On a refrigerator's roof, the parts that carry mains voltage must stay dry if a nearby water tray, its rim 30 mm above the deck, spills over. This part holds them in a strip between a foam housing and the side panel, 118 mm wide, and stands on the deck's two M4 nuts, 300 mm apart. Measured from the midpoint between those nuts, along their line and then across it, it takes M4 screws for a power supply at -124 and 0, for a relay at 35 (±24 across) and for a thermostat at 85 (±24 across), and an M5 earth stud at 124; together they weigh under 0.5 kg. Demand is 2,000 a year.

Height is the point of this part: its top lies 45 mm above the deck, 15 mm over the tray's rim, so spilt water runs away underneath. The weight is small, and 1 mm galvanised steel is enough.

A single sheet is cut and folded into a table. The top is 282 mm long and 72 mm wide, just long enough for all three units and the earth stud in one row, and leaves room in the 118 mm strip for leads. Both ends fold down as legs and then outward into 16 mm feet, with a 5.6 mm hole in each for the deck's screws; these can be reached from above when everything is mounted.

Along both sides a 10 mm edge turns down, so the long top does not flex when plugs are pushed on.

Six 5 mm holes take M4 weld nuts from below, so the units are screwed on from above with one hand. A seventh takes the self-clinching earth stud.

The part in OpenSCAD (millimetres):

```openscad
// Mains bridge, placed in the refrigerator: the origin is on the floor, at the middle of the cabinet's front.
// The midpoint between the deck's two nuts is BRIDGE_AT, and their line runs along y.

$fn = 96;

ROOF = 1855;
BEND = 1;  // inside radius
CLEAR = 5;
M5_CLEAR = 5.6;
DECK_H = 12;
DECK = ROOF + DECK_H;
BRIDGE = [280, 72];
BRIDGE_H = 45;  // the mains parts stand above the tray's rim
BRIDGE_AT = [292, 400, DECK];
SUPPLY_AT = BRIDGE_AT + [0, -62, BRIDGE_H];
RELAY_AT = BRIDGE_AT + [0, 35, BRIDGE_H];
THERMOSTAT_AT = BRIDGE_AT + [0, 85, BRIDGE_H];
EARTH_AT = BRIDGE_AT + [0, 124, BRIDGE_H];
SUPPLY = [110, 60, 32];
RELAY = [34, 30, 28];
THERMOSTAT = [34, 36, 36];
SIDES = [-1, 1];
STRAP_T = 1;
EARS = 9;
FOOT = 16;
LIP = 10;

MAINS = [
    for (s = SIDES) SUPPLY_AT + [0, s * (SUPPLY[0] / 2 + 7), 0],
    for (s = SIDES) RELAY_AT + [s * (RELAY[0] / 2 + 7), 0, 0],
    for (s = SIDES) THERMOSTAT_AT + [s * (THERMOSTAT[0] / 2 + 7), 0, 0]
];

function arc(centre, r, from, to, n = $fn / 4) =
    [for (i = [0:n]) let (a = from + (to - from) * i / n) centre + r * [cos(a), sin(a)]];

module holes(places, d, reach = 12) {
    for (place = places)
        translate(place)
            cylinder(d = d, h = 2 * reach, center = true);
}

// Cross-section of a folded sheet, its top at y = 0, with a flange down each side.
module section(half, height, t, foot = 0) {
    back = BEND + t;
    knee = [half - back, -back];
    heel = [half + BEND, back - height];
    for (side = [0, 1])
        mirror([side, 0])
            polygon(concat(
                [[-1, -t], [-1, 0]],
                arc(knee, back, 90, 0),
                foot > 0
                    ? concat(
                        arc(heel, BEND, 180, 270),
                        [[half + foot, t - height], [half + foot, -height]],
                        arc(heel, back, 270, 180))
                    : [[half, -height], [half - t, -height]],
                arc(knee, BEND, 0, 90)
            ));
}

// A strap along y, with this span clear between its legs and its top at this height, and a screw hole in each foot.
module saddle(span, width, height, lip) {
    half = span / 2 + STRAP_T;
    back = BEND + STRAP_T;
    difference() {
        translate([0, 0, height]) {
            // top, legs and feet
            rotate([90, 0, 90])
                linear_extrude(width - 2 * back, center = true)
                    section(half, height, STRAP_T, FOOT);
            // top and lips
            rotate([90, 0, 0])
                linear_extrude(2 * (half - back), center = true)
                    section(width / 2, lip, STRAP_T);
        }
        holes([for (s = SIDES) [0, s * (half + EARS), 0]], M5_CLEAR);
    }
}

difference() {
    translate(BRIDGE_AT)
        saddle(BRIDGE[0], BRIDGE[1], BRIDGE_H, LIP);
    holes(concat(MAINS, [EARTH_AT]), CLEAR);
}
```
